Please design the closure between a live centre pin and the end of an alumina tube, part of a vacuum seal with air inside and vacuum outside.

Take the closure's outer face as 0. The tube's end face lies 1.0 mm in; the tube is 6.6 mm outside with a 3 mm bore and a 0.2 mm edge chamfer, and is metallised on the outside to 2.3 mm. The closure is lowered over it and rests on it in the brazing furnace. Afterwards a 2.4 mm stainless pin is passed through from inside and laser-welded from the outer face, without filler. The weld must not heat the ceramic or the braze unduly.

An earthed bore of 11.1 mm surrounds everything; keep 1.4 mm of vacuum to it at 5 kV. The pin can push or pull with 27 N. Range is -150 to 450 °C. Quantity: 2,000 a year.

Kovar's growth is near alumina's, so the joint should survive the range with a thin skirt of 0.35 mm. At 2,000 a year a drawing die won't pay, so this is a plain cup: drilled, bored, turned and parted off in one chucking, then annealed and nickel-plated where the filler must wet it.

The skirt's bore is 6.7 mm and laps the ceramic from 1.0 to 2.3 mm. Its rim flares to 8 mm outside, which leads it over the tube and still leaves 1.55 mm to the earthed bore.

The end is 0.6 mm thick with a 2.42 mm hole, close enough to weld without filler and thin enough to weld right through. At 27 N that weld sees 27 / 4.5 = 6 MPa in shear. The end also bends between the pin and the recess's rim, with 2.25 N·mm per mm at the weld: 6 x 2.25 / 0.6² = 38 MPa, still far below the 200 MPa or so at which annealed stainless yields. Behind the end, a 5.5 mm recess 0.4 mm deep keeps the ceramic off the weld. The ledge round the recess sets the cap's height on the tube.

The part in build123d (millimetres):

```python
"""Cap. A thin cup that seals the pin to the ceramic's end; its flare leads it over the ceramic."""

from build123d import *

CAP_D, CAP_L, CAP_CHAMFER = 7.4, 2.7, 0.25
FLARE_D, FLARE_AT = 8, 2.3
CAP_END, CAP_HOLE = 0.6, 2.42  # a close hole in a thin end, which is welded right through
LEDGE_BORE, LEDGE_AT = 5.5, 1  # keeps the ceramic and its filler away from the pin's weld
LAND_BORE = 6.7  # takes the ceramic, with 0.1 of play for the braze
FLARE_BORE = LAND_BORE + FLARE_D - CAP_D


def half_section(*corners):
    """Outline of a round piece from (diameter, z) corners."""
    return [(d / 2, z) for d, z in corners]


with BuildPart() as cap:
    with BuildSketch(Plane.XZ):
        Polygon(*half_section(
            (0, 0), (CAP_D, 0), (CAP_D, FLARE_AT), (FLARE_D, CAP_L), (FLARE_BORE, CAP_L),
            (LAND_BORE, FLARE_AT), (LAND_BORE, LEDGE_AT), (LEDGE_BORE, LEDGE_AT), (LEDGE_BORE, CAP_END),
            (0, CAP_END)), align=None)
    revolve(axis=Axis.Z)
    chamfer(cap.faces().sort_by(Axis.Z)[0].edges(), CAP_CHAMFER)
    Hole(CAP_HOLE / 2)

result = cap.part
```
